At each end of a motor's stator core, the coils must be kept off the steel. From the core's end face and axis: twelve teeth 5.4 mm wide run from a 35.5 mm bore, where they have shoes 7.2 mm wide that end 18.8 mm out, to a yoke that starts 32 mm out; 0.25 mm slot film stands 1.5 mm proud behind the shoes, along the teeth's sides and along the yoke; and three slots in the yoke, 2 mm radially by 1.6 mm, lie 33.8 mm out behind every fourth tooth. A needle 1.2 mm wide winds 84 turns of 0.6 mm wire on each tooth, up to 6.4 mm above the core. At one end, a circuit ring lies 7 mm above the core and takes two 1 mm pins, barbed at the foot, for each tooth, 33 mm out and 5.6 mm either side of its centreline. The housing's bore is at least 72 mm, the winding is class F, and 40,000 are needed a year.

Twelve loose caps would each need placing, so one moulded ring serves all twelve teeth. PBT-GF30 V0 insulates and stays stiff in the heat.

Each tooth gets a saddle 2.3 mm high with R0.7 edges for the wire to bend over. It is 5.94 mm wide and so covers the ends of the slot film on both sides. Inner cheeks 4.4 mm high hold the coil back from the bore and leave 2 mm between neighbours for the needle.

Outside the coil stand two posts, 4.6 mm high, with 0.99 mm holes that grip the pins. A 2 mm slot between them lets in the start of the wire. Narrower cheeks rise from the posts to 7 mm and carry the circuit ring.

Three tapered pegs of 1.4 mm enter the core's radial slots and centre the ring even as it shrinks. The middles of the rim's flats lie at least 1.2 mm inside the housing, which leaves room there for the gate's mark. The flats' ends clear the housing by only 0.3 mm.

The part in build123d (millimetres):

```python
"""Tooth insulator. A ring on the stack's end at z = 0. Each tooth has a saddle between two cheeks, a slot for the start of the wire, and two posts for terminal pins. The wiring ring lies on the outer cheeks."""

import math
from functools import cache
from build123d import *

DRAFT, CORE_DRAFT = 1, 3  # degrees: of the cheeks and posts, and of the pegs
TEETH = 12
TOOTH_W, YOKE_Y = 5.4, 32
NECK_Y = 18.8
TOOTH_TURNS = [360 * k / TEETH for k in range(TEETH)]
EYE_R = 33.8
EYE_ANGLES = (90, 210, 330)
EYE_PEG_D, EYE_PEG_L = 1.4, 2
LINER_T, LINER_LAP, LINER_PLAY = 0.25, 1.5, 0.02  # slot liner: it laps over both insulators
NEEDLE_MOUTH = 2
SADDLE_H, SADDLE_R = 2.3, 0.7  # tooth insulator
INNER_CHEEK = (17.9, 4.4)  # inner face, height
FOOT_W, FOOT_Y, LEDGE_H = 15.6, 34.8, 4.6  # the middles of the rim's flats lie 1.2 inside the housing, which leaves room there for the gate's vestige
START_SLOT, CHEEK_W, CHEEK_T, CHEEK_H = 2, 7.6, 1.2, 7
COIL_U = TOOTH_W / 2 + LINER_PLAY + LINER_T  # the winding window
COIL_Y0, COIL_Y1 = NECK_Y + LINER_T + 0.1, YOKE_Y - LINER_T - 0.1
TERMINAL_AT, TERMINAL_PIN, TERMINAL_FOOT = (5.6, 33), (1, 7.5), 1.4  # two pins take the wire's ends: place, diameter and length, plastic under them
TERMINAL_GRIP = 0.01  # on the diameter; the pin's barbs hold it
BOTTOM = (Align.CENTER, Align.CENTER, Align.MIN)


def polar(r, angle):
    return r * math.cos(math.radians(angle)), r * math.sin(math.radians(angle))


def lean(height, angle):
    return height * math.tan(math.radians(angle))


def outline(corners, plane=Plane.XY):
    """A sketch through corners (x, y), or (x, y, radius) where rounded."""
    with BuildSketch(plane) as sketch:
        Polygon(*[c[:2] for c in corners], align=None)
        for x, y, radius in (c for c in corners if len(c) == 3):
            fillet(sketch.vertices().sort_by_distance((x, y, 0))[0], radius)
    return sketch.sketch


def turned(corner, angle):
    (cos, sin), (x, y) = polar(1, angle), corner[:2]
    return (x * cos - y * sin, x * sin + y * cos, *corner[2:])


def beside_slot_middle(y, off):
    """The point at that y which lies so far short of the middle of the slot."""
    half = 180 / TEETH
    return lean(y, half) - off / math.cos(math.radians(half)), y


@cache
def insulator_body():
    inner, height = INNER_CHEEK
    both_sides = lambda right: right + [(-x, y) for x, y in right[::-1]]
    mouth = [beside_slot_middle(y, NEEDLE_MOUTH / 2) for y in (inner, NECK_Y, COIL_Y0)]
    plane = Plane.XY.offset(LINER_LAP)
    with BuildPart() as cap:
        extrude(outline(both_sides([*mouth[:2], (TOOTH_W / 2, NECK_Y), (TOOTH_W / 2, FOOT_Y)])), LINER_LAP, dir=(0, 0, 1))
        extrude(outline([(-COIL_U, LINER_LAP), (COIL_U, LINER_LAP), (COIL_U, SADDLE_H, SADDLE_R), (-COIL_U, SADDLE_H, SADDLE_R)], Plane.XZ.offset(-YOKE_Y)), YOKE_Y - NECK_Y)
        extrude(outline(both_sides(mouth[::2]), plane), height - LINER_LAP, taper=DRAFT)
        post = extrude(outline([(START_SLOT / 2, COIL_Y1), (FOOT_W / 2, COIL_Y1), (FOOT_W / 2, FOOT_Y), (START_SLOT / 2, FOOT_Y)], plane), LEDGE_H - LINER_LAP, taper=DRAFT)
        with BuildSketch(Plane.XY.offset(LEDGE_H)):
            with Locations((START_SLOT / 2 + 0.1, COIL_Y1 + 0.1)):
                Rectangle((CHEEK_W - START_SLOT) / 2, CHEEK_T, align=Align.MIN)
        cheek = extrude(amount=CHEEK_H - LEDGE_H, taper=DRAFT)
        mirror([post, cheek], Plane.YZ)
    with BuildPart() as body:
        with BuildSketch():  # the rim, on the yoke
            Polygon(*[turned(c, a) for a in TOOTH_TURNS for c in both_sides([(FOOT_W / 2, FOOT_Y)])], align=None)
            RegularPolygon(YOKE_Y, TEETH, major_radius=False, rotation=180 / TEETH, mode=Mode.SUBTRACT)
        extrude(amount=LINER_LAP)
        with PolarLocations(0, TEETH):
            add(cap.part)
    return body.part


TERMINAL_PLACES = [(side * TERMINAL_AT[0], TERMINAL_AT[1], TERMINAL_FOOT) for side in (-1, 1)]
ALL_TERMINAL_PLACES = [turned(place, a) for a in TOOTH_TURNS for place in TERMINAL_PLACES]

with BuildPart() as insulator:
    add(insulator_body())
    with BuildSketch():
        with PolarLocations(EYE_R, len(EYE_ANGLES), EYE_ANGLES[0]):
            Circle(EYE_PEG_D / 2)
    extrude(amount=-EYE_PEG_L, taper=CORE_DRAFT)
    with Locations(*ALL_TERMINAL_PLACES):
        Cylinder((TERMINAL_PIN[0] - TERMINAL_GRIP) / 2, LEDGE_H, align=BOTTOM, mode=Mode.SUBTRACT)

result = insulator.part
```
